Under the heated plate of a laboratory shaker lies a flat heater, held up by a 100 x 72 mm steel plate. A plastic tub closes the space below. This part fills that space and keeps heat from the bearings underneath. x and y are from the common middle, in mm.

- Fill the 7 mm between the tub's floor and the steel plate.
- Stand 180 °C at the heater, for 10,000 hours.
- Fit inside the tub, 116 wide. Bosses up to 9.4 across stand in it at y = ±46.
- Clear four screw heads under the steel plate, 5.6 across, at (±32, ±16).
- Leave two openings in the tub's floor free for wires and terminals: 12 across at the middle, and a rectangle from x -27 to 33, y -53.6 to -21.
- Stay in place on a circle of 1 mm radius at 1,500 rpm.

Yearly need: 1,500.

The space needs an insulator that stands 180 °C and takes up tolerance between two hard faces. Closed-cell silicone sponge is good for 230 °C. It is 8 mm thick and is squeezed to 7, so it bears on both faces and can't shift as the platform circles.

With about 0.1 W/m K, it passes 0.1 x 0.00775 / 0.007 = 0.11 W for each degree between its faces.

The outline is 115 x 80 mm. That reaches past the steel plate all round and ends 1.3 mm short of the bosses, so the pad needs no cut-outs for them. At the sides it has 0.5 mm or more of play in the tub.

The 12 mm hole and the notch in the front edge follow the openings in the tub's floor. Four 8 mm holes clear the screw heads by 1.2 mm all round; without them the heads would dent the sponge and hold it off the plate.

Every cut goes straight through, so one steel-rule die makes the pad in a stroke.

CAD program (CadQuery, mm):

```python
"""Insulation pad. Silicone sponge, squeezed under the pressure plate"""

import cadquery as cq


def corners(x, y):
    return [(-x, -y), (x, -y), (x, y), (-x, y)]


PLATE_W = 122
HEATER_D = 72
HEATER_SCREWS = corners(32, 16)
SENSOR_HOLE = 12
PAD_T = 8


def wire_ways():
    """The openings under the heater's terminals and under the sensor."""
    terminals = (
        cq.Workplane("XY")
        .box(60, 32.6, PAD_T, centered=(True, True, False))
        .edges("|Z")
        .fillet(4)
        .translate((3, -37.3, 0))
    )
    sensor = cq.Workplane("XY").circle(SENSOR_HOLE / 2).extrude(PAD_T)
    return terminals.union(sensor)


result = (
    cq.Workplane("XY")
    .box(PLATE_W - 7, HEATER_D + 8, PAD_T, centered=(True, True, False))
    .edges("|Z")
    .fillet(2)
    .cut(wire_ways())
    .cut(cq.Workplane("XY").pushPoints(HEATER_SCREWS).circle(PAD_T / 2).extrude(PAD_T))
)
```
